- Leads mist from a grinder's wet room, through the dry drive room, to the shop's collector.
- Datum: rear face of the stainless wall between the rooms, a sheet 2 thick, y 0 toward the back; mm.
- Inlet: round opening of 97 in that wall; the joint must be tight.
- Outlet: passes a 103 hole in the rear panel, y 642 to 643.5, then takes a clamped hose of 100 bore.
- Air: 300 m³/h under slight suction, with coolant droplets and fine ferrite.
- It carries only itself and the pull of the hose.
- The rear panel must come off over it.
- 40 a year.

A straight tube is enough, since both openings lie on one line. Stock stainless tube 100 x 1.5 mm fits the hose outside and matches the 97 mm opening inside, so no edge collects sludge. Stainless 304 resists the wet mist and can be welded to the wall for a tight joint.

At 300 m³/h the air moves at about 11 m/s through the 97 mm bore.

The tube is sawn to 700 mm. That leaves 56 mm behind the rear panel for the hose and its clamp. The outside stays plain, with no bead or flange, and is drawn with 1.5 mm of room all round in the panel's hole.

Held by the wall alone, the tube would not keep that room. It weighs 2.6 kg, and its middle hangs 350 mm behind a wall of 2 mm sheet, which makes 9 N m. Even if the sheet were held fast all round on a circle of 400 mm, the tube would tip by 0.0025 rad, or 1.6 mm at the panel, and the hose adds to that. It would rest on the edge of the panel's hole. So a two-part pipe clip for 100 mm holds it 600 mm behind the wall, on a stud M10 from the drive room's side wall, 43 mm beside the tube. The designer of that side wall is asked for the clip, the stud with its nuts and 30 mm washers, and an upright slot of 11 x 17 mm level with the tube's middle. Slot and nuts let the tube be centred in the panel's hole. Clip and stud go in once the side wall stands, before the rear panel.

The clip bears 15 N of the tube's weight. At 93 mm from the side wall that makes 1.4 N m, under which sheet and stud let the tube down by about 0.2 mm at the panel. With 50 N of hose on the tube's end it is about 0.9 mm, still within the 1.5 mm. With the clip fitted and the hose taken off, the panel can be drawn off over the tube.

CAD program (build123d, mm):

```python
"""Mist pipe. It runs along z from the wall's rear face at z 0; z here is the brief's y. A pipe clip holds it at z 600."""

import math
from build123d import *

THIN = 1.5
MIST_D = 100
MIST_L = 700
ADD = Mode.ADD


def outline(corners):
    """A sketch through corners (u, v) or (u, v, radius)."""
    with BuildSketch(mode=Mode.PRIVATE) as sketch:
        with BuildLine():
            Polyline([c[:2] for c in corners], close=True)
        make_face()
        for u, v, radius in (c for c in corners if len(c) == 3 and c[2]):
            fillet(sketch.vertices().sort_by_distance((u, v, 0))[0], radius)
    return sketch.sketch


def turned(corners, mode=ADD):
    """Revolves corners (diameter, z) or (diameter, z, radius) about z."""
    revolve(Plane.XZ * outline([(d / 2, *rest) for d, *rest in corners]), Axis.Z, mode=mode)


def flank(start, steps, edge, side):
    """The corners of steps (diameter, up to z) outside (1) or inside (-1); edges are chamfered by edge, or by a step's third number."""
    free = -side * math.inf
    sizes, corners = [free] + [s[0] for s in steps] + [free], []
    for (d, to, *own), before, after in zip(steps, sizes, sizes[2:]):
        first, last = (max(0, min(own[0] if own else edge, side * (d - other) / 2)) for other in (before, after))
        corners += [(d - 2 * side * first, start), (d, start + first), (d, to - last), (d - 2 * side * last, to)]
        start = to
    return list(dict.fromkeys((round(d, 6), round(z, 6)) for d, z in corners))


def stepped(start, steps, bore=0, edge=0):
    """A shaft or bush along z from start, through steps (diameter, up to z); its bore is one diameter, or steps too."""
    inside = bore if isinstance(bore, list) else [(bore, steps[-1][1])]
    turned(flank(start, steps, edge, 1) + flank(start, inside, edge if bore else 0, -1)[::-1])


with BuildPart() as part:
    stepped(0, [(MIST_D, MIST_L)], MIST_D - 2 * THIN)

result = part.part
```
